- Upper jaw, pivot housing and one handle of adjustable pipe pliers; 100,000 a year.
- Datum: pin centre at the smallest setting, x to the back, y up, z = 0 in the middle plane.
- The other arm crosses through this one as a 6.6 mm plate and swings open 70°. Its jaw, 7.8 mm thick, is first pressed through from the back, cold, after hardening. Its jaw tip meets this one's at (-42.8, 14.3); its toothed face runs back at -12°.
- The pin, fixed in that arm, is 8.04 mm across, 13.2 mm long, and 6.5 mm over a flat that lies along y at 70°. It moves down y in steps of at most 6.2 mm and must lock in each. The jaws must reach 33.7 mm apart, parallel.
- Handle axis: from (18.2, -84.3) at -61.5°, under a soft cover that must not slip.
- Repeated loads: 1.9 kN from the pin, 1.15 kN at the tips.
- At most 15 mm thick; damp; hardened only once.

The crossing plate calls for a window, and the pin for a bearing on both sides of it. I forge the arm in 42CrMo4, machine it, and harden it to 50 HRC. It is then phosphated and oiled against the damp.

The window is 6.8 mm wide, which gives the plate 0.2 mm of play. The cheeks are 2.5 mm each, raised to 3.2 mm by a rim round the slot, so the arm is 13.2 mm thick. Below the slot, the panels sunk 0.6 mm into them leave 1.9 mm.

The other arm's jaw is 1 mm thicker than the window, so a tapered drift must spring each cheek out by 0.5 mm. With some 30 mm of cheek free on either side of the jaw, that bends it to about 3 × 210,000 × 2.5 × 0.5 / 30² = 875 MPa, or 1120 MPa at the 3.2 mm rim. Both are below the yield of some 1400 MPa at 50 HRC.

My jaw face runs at -9°, so 3° of opening makes the jaws parallel and about 2 mm apart. Another 32 mm or so is needed, and seven seats at 5.5 mm pitch give 33 mm. Crests 6.87 mm apart stop the round pin but pass its flat. The seat flanks are R5.5, flatter than the pin, which keeps the load off the crests.

Window corners of R1.5 and a throat of R2.5 ease the stress at the jaw's root. Four hollows, 0.6 mm deep, key the cover to the handle.

The part in FreeCAD (millimetres):

```python
"""Outer arm."""

import FreeCAD as App
import Part
from FreeCAD import Vector
from math import radians, sin, sqrt, tan

DRAFT, EDGE_R, JAW_EDGE_R, ROOT_R = 6, 1.2, 0.8, 1.5
FAR = 150  # past the ends of a cut
WEB_T = 6
WINDOW_T = 6.8
PAD_T = 7.8
SHANK_T = 8.6
BOX_T = 11.8
RIM_T = 13.2
SEATS, PITCH, SEAT_W, FLANK_R, CREST_R, SLOT_END_R, RIM_W = 7, 5.5, 8.2, 5.5, 0.5, 4, 14.6
TRAVEL, FLANK_OFFSET = (SEATS - 1) * PITCH, FLANK_R - SEAT_W / 2
WINDOW_TOP, WINDOW_L, WINDOW_R = 13.1, 71, 1.5
BEVEL, BEVEL_DEPTH = [(9.1, 9, 0), (9.9, -20, 0), (12.5, -24, 0), (20, -24, 0), (20, 9, 0)], 2  # along the back edge of the box
ORIGIN, UP = Vector(0, 0, 0), Vector(0, 0, 1)
ACROSS = App.Rotation(Vector(1, 1, 1), 120)  # stands a section up across the X axis
OUTER_ANGLE = -61.5
OUTER_AT = App.Placement(Vector(18.2, -84.3, 0), App.Rotation(UP, OUTER_ANGLE))
OUTER_HANDLE = (133.5, 10.8, 9.2)
END_T, END_R, NOSE = 7, 2.9, 1.9  # the nose is so many half widths long
KEYS, KEY_L, KEY_W, KEY_DEPTH = (22, 75), 16, 3, 0.6  # the soft cover is keyed into hollows in both faces of the steel
RAMP_FROM, RAMP_TO, RAMP_R = -23, -2, 30  # the box thins to the shank
PANEL_AT, PANEL_L, PANEL_W, PANEL_DEPTH = (-23.5, 0.5), 43, 6.2, 0.6
TIPS, UPPER_ANGLE = (-42.8, 14.3), -9
UPPER_AT = App.Placement(Vector(*TIPS, 0), App.Rotation(UP, UPPER_ANGLE))
JAW = [(0, -1.2, 1.5), (0, 3.2, 2), (13.4, 14.2, 46)]
UPPER_ROOT = [(35, 15.2, 4), (35, -1.2, 1.5)]
UPPER_PAD, PAD_R = [(-5, -5, 0), (25.6, -5, 0), (25.6, 5, 2), (-5, 18, 0)], 5
FINE_TEETH, FINE_PITCH, FINE_DEPTH = 5, 1, 0.4
LONG_SLOPE, SHORT_SLOPE = (5, 2, 0.6), (3, 1.7, 0.9)  # teeth, pitch, rise
LONG_ROOT, SHORT_ROOT = (0.8, 1.2), (0.3, 1)  # from each crest to the next root
UPPER_THROAT = [(34.4, 0, 2.5), (37, -30, 0), (30, -50, 0), (-3, -50, 0)]  # its corner meets the window's at the root of the jaw, so both are well rounded


def on(place, x, y, radius=0):
    """A corner given in the frame of a handle."""
    point = place.multVec(Vector(x, y, 0))
    return point.x, point.y, radius


OUTER_HALF = OUTER_HANDLE[1] / 2
BOX = [(-10.4, 24, 2.2), on(OUTER_AT, -50, -OUTER_HALF, 25), on(OUTER_AT, 5, -OUTER_HALF), on(OUTER_AT, 5, OUTER_HALF),
       on(OUTER_AT, -2, OUTER_HALF, 14), (12.7, -49, 130), (10.8, 21.6, 21)]


def placed(part, place):
    part = part.copy()
    part.Placement = place * part.Placement
    return part


def merged(part):
    """The part with its split faces made whole, cones included."""
    merger = Part.ShapeUpgrade.UnifySameDomain(part, True, True, True)
    merger.build()
    return merger.shape()


def both_sides(part, at=ORIGIN):
    """The part, moved to a point, and its mirror image across the parting."""
    image = part.mirror(ORIGIN, UP).translated(Vector(at.x, at.y, -at.z))
    return merged(part.translated(at).fuse(image))


def outline(corners):
    """The face in a polygon, each corner rounded to its own radius."""
    points = [Vector(x, y, 0) for x, y, radius in corners]
    turns = []
    for i, (x, y, radius) in enumerate(corners):
        corner = points[i]
        if not radius:
            turns.append([corner])
            continue
        back = (points[i - 1] - corner).normalize()
        ahead = (points[(i + 1) % len(points)] - corner).normalize()
        half = back.getAngle(ahead) / 2
        reach = radius / tan(half)
        middle = corner + (back + ahead).normalize() * (radius / sin(half) - radius)
        turns.append([corner + back * reach, middle, corner + ahead * reach])
    edges = []
    for turn, following in zip(turns, turns[1:] + turns[:1]):
        if len(turn) == 3:
            edges.append(Part.Arc(*turn).toShape())
        edges.append(Part.LineSegment(turn[-1], following[0]).toShape())
    return Part.Face(Part.Wire(edges))


def round_ended(length, width):
    """A face with round ends, whose centres are the length apart along X."""
    x, r = length / 2, width / 2
    edges = [
        Part.LineSegment(Vector(-x, -r, 0), Vector(x, -r, 0)),
        Part.Arc(Vector(x, -r, 0), Vector(x + r, 0, 0), Vector(x, r, 0)),
        Part.LineSegment(Vector(x, r, 0), Vector(-x, r, 0)),
        Part.Arc(Vector(-x, r, 0), Vector(-x - r, 0, 0), Vector(-x, -r, 0)),
    ]
    return Part.Face(Part.Wire([edge.toShape() for edge in edges]))


def drafted(face, height, draft):
    """A face drawn up, or down if the height is negative, and narrowed by the draft."""
    wire = face.OuterWire
    end = wire.makeOffset2D(-abs(height) * tan(radians(draft))).Wires[0]
    return Part.makeLoft([wire, end.translated(Vector(0, 0, height))], True, True)


def forged(face, thickness, edge_r=0, ramp=None):
    """An outline as both dies form it: drafted from the parting, with round edges."""
    part = drafted(face, thickness / 2, DRAFT)
    if ramp is not None:
        part = merged(part.cut(ramp))
    if edge_r:
        top = []
        for side in part.Faces:
            u0, u1, v0, v1 = side.ParameterRange
            if side.normalAt((u0 + u1) / 2, (v0 + v1) / 2).z > 0.9:
                top += side.Edges
        rim = [edge for edge in top if sum(edge.isSame(other) for other in top) == 1]
        part = part.makeFillet(edge_r, rim)
    return both_sides(part)


def over_ramp(sunk=0):
    """The room above the face of the outer arm, where it falls from the box to the shank."""
    side = [(-FAR, BOX_T / 2, 0), (RAMP_FROM, BOX_T / 2, RAMP_R), (RAMP_TO, SHANK_T / 2, RAMP_R), (FAR, SHANK_T / 2, 0), (FAR, RIM_T, 0), (-FAR, RIM_T, 0)]
    room = outline(side).extrude(Vector(0, 0, 2 * FAR))
    upright = App.Placement(Vector(0, FAR, -sunk), App.Rotation(Vector(1, 0, 0), 90))
    return placed(room, OUTER_AT * upright)


def section(width, thickness, radius):
    top = width / 2 - thickness / 2 * tan(radians(DRAFT))
    half = [(width / 2, 0, 0), (top, thickness / 2, radius), (-top, thickness / 2, radius)]
    return half + [(-x, -y, r) for x, y, r in half]


def handle(sizes):
    """The steel of a handle. Its +Y edge is straight."""
    length, mouth_w, end_w = sizes
    end_x, end_y = length - NOSE * end_w / 2, (mouth_w - end_w) / 2
    end = section(end_w, END_T, END_R)
    half = outline([(0, END_T / 2, 0)] + end[2:5] + [(0, -END_T / 2, 0)])
    nose = placed(half, App.Placement(ORIGIN, ACROSS)).revolve(ORIGIN, UP, 180)
    nose = nose.transformGeometry(App.Matrix(NOSE, 0, 0, 0, 0, 1, 0, 0, 0, 0, 1, 0, 0, 0, 0, 1))
    first = placed(outline(section(mouth_w, SHANK_T, EDGE_R)), App.Placement(ORIGIN, ACROSS))
    last = placed(outline(end), App.Placement(Vector(end_x, end_y, 0), ACROSS))
    shank = Part.makeLoft([first.OuterWire, last.OuterWire], True)
    return merged(shank.fuse(nose.translated(Vector(end_x, end_y, 0))))


def on_face(sizes, x):
    """The middle of a handle's upper face, at x from the start of the handle."""
    length, mouth_w, end_w = sizes
    share = x / (length - NOSE * end_w / 2)
    return x, share * (mouth_w - end_w) / 2, (SHANK_T + share * (END_T - SHANK_T)) / 2


def steel(sizes):
    """A handle as forged, with its keys."""
    key = drafted(round_ended(KEY_L - KEY_W, KEY_W), 2 * KEY_DEPTH, -2 * DRAFT)
    part = handle(sizes)
    for x in KEYS:
        part = part.cut(both_sides(key, Vector(*on_face(sizes, x)) - Vector(0, 0, KEY_DEPTH)))
    return part


def jaw(root, corners):
    """A jaw: a thin web with a raised pad."""
    web = outline(JAW + root)
    blank = web.common(outline(corners)).Faces[0].extrude(Vector(0, 0, PAD_T))
    tip = max(blank.Edges, key=lambda edge: edge.BoundBox.YMin)
    pad = min(blank.makeFillet(PAD_R, [tip]).Faces, key=lambda face: face.CenterOfMass.z)
    return merged(forged(web, WEB_T, JAW_EDGE_R).fuse(forged(pad, PAD_T)))


def mouth():
    """What the broach takes from a jaw."""
    def coarse(teeth, pitch, rise, root):
        return [point for i in range(teeth) for point in ((i * pitch, i * rise), (i * pitch + root[0], i * rise + root[1]))]

    def fine(start):
        return [(start + i * FINE_PITCH / 2, FINE_DEPTH / 2 * (-1) ** i) for i in range(1, 2 * FINE_TEETH)]

    count, pitch, rise = SHORT_SLOPE
    tip, length = FINE_TEETH * FINE_PITCH, LONG_SLOPE[0] * LONG_SLOPE[1] + count * pitch
    short = coarse(*SHORT_SLOPE, SHORT_ROOT) + [(count * pitch, count * rise)]
    recess = coarse(*LONG_SLOPE, LONG_ROOT) + [(length - x, y) for x, y in short[::-1]]
    teeth = [(-3, 0), (0, 0)] + fine(0) + [(tip + x, y) for x, y in recess] + fine(tip + length) + [(2 * tip + length, 0)]
    return outline([(x, y, 0) for x, y in teeth] + UPPER_THROAT)


def slot():
    # the round of each end lies inside the flanks it touches
    inner = FLANK_R - SLOT_END_R
    end_y = sqrt(inner ** 2 - FLANK_OFFSET ** 2)
    touch_x, touch_y = FLANK_OFFSET * FLANK_R / inner - FLANK_OFFSET, end_y * FLANK_R / inner
    tip = end_y + SLOT_END_R
    # the round of each crest lies outside them
    outer = FLANK_R + CREST_R
    reach = sqrt(outer ** 2 - (PITCH / 2) ** 2)
    crest = reach - FLANK_OFFSET - CREST_R
    crest_x, crest_y = reach * FLANK_R / outer - FLANK_OFFSET, PITCH / 2 * FLANK_R / outer

    side = []
    for i in range(SEATS):
        y = -i * PITCH
        side += [(crest_x, y + crest_y), (SEAT_W / 2, y), (crest_x, y - crest_y), (crest, y - PITCH / 2)]
    side = [(touch_x, touch_y)] + side[1:-2] + [(touch_x, -TRAVEL - touch_y)]
    path = side + [(0, -TRAVEL - tip)] + [(-x, y) for x, y in side[::-1]] + [(0, tip)]
    points = [Vector(x, y, 0) for x, y in path + path[:1]]
    arcs = [Part.Arc(*points[i:i + 3]).toShape() for i in range(0, len(path), 2)]
    return Part.Face(Part.Wire(arcs))


def outer_forging():
    rim = forged(round_ended(TRAVEL, RIM_W + RIM_T * tan(radians(DRAFT))), RIM_T)
    rim = placed(rim, App.Placement(Vector(0, -TRAVEL / 2, 0), App.Rotation(UP, 90)))
    panel = drafted(round_ended(PANEL_L - PANEL_W, PANEL_W), -BOX_T / 4, 2 * DRAFT)
    panel = panel.translated(Vector(*PANEL_AT, BOX_T / 2))
    panels = both_sides(placed(panel, OUTER_AT).common(over_ramp(PANEL_DEPTH)))  # the back is like the front
    bevels = both_sides(drafted(outline(BEVEL), -BEVEL_DEPTH, 45), Vector(0, 0, BOX_T / 2))
    past_box = Part.makeBox(FAR, FAR, FAR, Vector(0, -FAR / 2, -FAR / 2))

    arm = forged(outline(BOX), BOX_T, EDGE_R, over_ramp())
    arm = merged(arm.cut(placed(past_box, OUTER_AT)))
    arm = merged(arm.fuse(placed(steel(OUTER_HANDLE), OUTER_AT)))
    arm = merged(arm.fuse(placed(jaw(UPPER_ROOT, UPPER_PAD), UPPER_AT)))
    roots = []
    for z in (WEB_T / 2, -WEB_T / 2):
        root = Vector(BOX[0][0], TIPS[1], z)
        roots.append(min(arm.Edges, key=lambda edge: (edge.CenterOfMass - root).Length))
    arm = arm.makeFillet(ROOT_R, roots)
    return merged(arm.fuse(rim)).cut(panels).cut(bevels)


def through(face):
    return face.extrude(Vector(0, 0, 2 * RIM_T)).translated(Vector(0, 0, -RIM_T))


window = Part.makeBox(WINDOW_L, 2 * FAR, WINDOW_T, Vector(-WINDOW_TOP, -FAR, -WINDOW_T / 2))
window = window.makeFillet(WINDOW_R, [edge for edge in window.Edges if edge.Length > WINDOW_L + 1])
window = placed(window, App.Placement(ORIGIN, App.Rotation(UP, OUTER_ANGLE)))

result = outer_forging().cut(through(slot())).cut(window).cut(placed(through(mouth()), UPPER_AT))
result = merged(result)
Part.show(result)
```
